- Turns with a small motor's rotor and drives a bronze nut along its axis, to close a gripper.
- Datum: the lower face of the motor bearing's inner ring (8 bore, 12.5 outside); depths go down, away from the motor.
- Nut: Tr10 x 2 thread, 9.5 long. Its top is 7.0 below the datum when open and 1.5 when closed.
- Below the nut's thread, lever eyes rise to 14.0 below the datum.
- Rotor shaft: ends 0.3 above the datum, with a 5 mm bore 5.5 deep, then an M4 thread to 14 deep. The joint must also hold the inner ring against the shaft's collar.
- Load: 205 N pulling away from the motor; 0.19 N m in use, 0.36 N m at most; 660 rpm.
- It must be possible to tighten it from its free end.
- Greased, indoors, 2,000 a year.

The thread must run true to the rotor, so everything that matters is cut in one chucking: tail, spigot, collar and Tr10 x 2 thread. Stainless 303 turns cleanly and needs no coating.

A 4.98 spigot, 4.5 long, centres it in the shaft with 0.02 play, and an M4 tail holds it. As the shaft turns to open the jaws, the nut's drag holds the screw back and works to undo this thread, with up to 0.36 N m, so the tail is set in thread locker and tightened to 1.2 N m. The 10.6 collar sits on the bearing's inner ring. Because the shaft stops 0.3 short, tightening clamps the ring and not the shaft's end. The weakest section is the 3 mm relief before the M4 thread; the grip adds at most 205 / 7.1 = 29 MPa to what tightening puts there.

The thread is 9.5 long and its tip ends 13.5 below the ring, 0.5 above the lever eyes. A neck of 7.4 diameter, 3 long, lets the threading tool run out before the collar. A 2.5 mm hexagon socket in the tip takes the key.

The model, in build123d:

```python
"""Lead screw."""

from math import radians, tan
from build123d import *

LEAD = 2
LEAD_IN = 0.3
FINGER_L = 20.5
RAIL_H = 9
BODY_H = 28
Z_RAIL = FINGER_L
Z_BODY = Z_RAIL + RAIL_H
Z_MOTOR = Z_BODY + BODY_H
TR_D = 10
TR_PITCH_D = 9
TR_ROOT_D = 7.5
TR_ANGLE = 30
TR_SCREW_FLAT = 0.7
Z_SCREW, NECK_D, NECK_L = 42, 7.4, 3
COLLAR_D, COLLAR_T = 10.6, 1  # it clamps the fixed bearing's inner ring to the rotor shaft
SPIGOT_D, SPIGOT_PLAY, SPIGOT_L = 5, 0.02, 4.5  # it centres the screw in the shaft
TAIL_D, TAIL_L, TAIL_RELIEF_D, TAIL_RELIEF_L = 4, 8.5, 3, 1.5
KEY_AF, KEY_DEPTH, KEY_DRILL, KEY_DRILL_DEPTH = 2.5, 3, 2.6, 4  # socket for an ISO 2936 key in the screw's tip
PILOT_H = 2
Z_FRONT_BEARING = Z_MOTOR - PILOT_H
SPIGOT_AT = Z_FRONT_BEARING - Z_SCREW
TAIL_AT = SPIGOT_AT + SPIGOT_L
TR_L = SPIGOT_AT - COLLAR_T - NECK_L


def slope(height, angle):
    return height * tan(radians(angle))


def turned(*points):
    """The solid of a half section (radius, z) about z."""
    with BuildPart(mode=Mode.PRIVATE) as solid:
        with BuildSketch(Plane.XZ):
            Polygon(*points, align=None)
        revolve(axis=Axis.Z)
    return solid.part


def drilled(d, depth, mouth=LEAD_IN, point=140):
    """A blind hole from z = 0 down, with its lead-in and the drill's point."""
    return turned((0, 0), (d / 2 + mouth, 0), (d / 2, -mouth), (d / 2, -depth), (0, -depth - slope(d / 2, 90 - point / 2)))


def key_socket():
    """A broached hexagon in a drilled hole, from z = 0 down."""
    with BuildPart(mode=Mode.PRIVATE) as socket:
        add(drilled(KEY_DRILL, KEY_DRILL_DEPTH, point=118))
        with BuildSketch():
            RegularPolygon(KEY_AF / 2, 6, major_radius=False)
        extrude(amount=-KEY_DEPTH)
    return socket.part


def thread_turn(root_d, open_d, flat):
    """One turn of a right-hand trapezoidal groove, flat wide at root_d and open at open_d."""
    wide = flat + 2 * slope(abs(open_d - root_d) / 2, TR_ANGLE / 2)
    with BuildPart(mode=Mode.PRIVATE) as groove:
        with BuildLine():
            Helix(LEAD, LEAD, TR_PITCH_D / 2)
        with BuildSketch(Plane.XZ):
            corners = [(root_d / 2, flat / 2), (root_d / 2, -flat / 2), (open_d / 2, -wide / 2), (open_d / 2, wide / 2)]
            Polygon(*corners, align=None)
        sweep(is_frenet=True)
    return groove.part


def lead_screw_section():
    """Radius and z from the tip: thread, neck, collar, spigot, relief and M4 tail."""
    ramp, spigot, end = slope((TR_D - NECK_D) / 2, 30), (SPIGOT_D - SPIGOT_PLAY) / 2, TAIL_AT + TAIL_L
    return [(0, 0), (NECK_D / 2, 0), (TR_D / 2, ramp), (TR_D / 2, TR_L - ramp), (NECK_D / 2, TR_L), (NECK_D / 2, TR_L + NECK_L), (COLLAR_D / 2, TR_L + NECK_L), (COLLAR_D / 2, SPIGOT_AT),
            (spigot, SPIGOT_AT), (spigot, TAIL_AT - LEAD_IN), (spigot - LEAD_IN, TAIL_AT),
            (TAIL_RELIEF_D / 2, TAIL_AT), (TAIL_RELIEF_D / 2, TAIL_AT + TAIL_RELIEF_L), (TAIL_D / 2, TAIL_AT + TAIL_RELIEF_L),
            (TAIL_D / 2, end - 0.5), (TAIL_D / 2 - 0.5, end), (0, end)]


with BuildPart() as screw:
    add(turned(*lead_screw_section()))
    groove = thread_turn(TR_ROOT_D, TR_D + 0.4, TR_SCREW_FLAT)
    for z in range(-LEAD, int(TR_L), LEAD):
        with Locations((0, 0, z)):
            add(groove, mode=Mode.SUBTRACT)
    with Locations(Rot(180, 0, 0)):
        add(key_socket(), mode=Mode.SUBTRACT)

result = screw.part
```
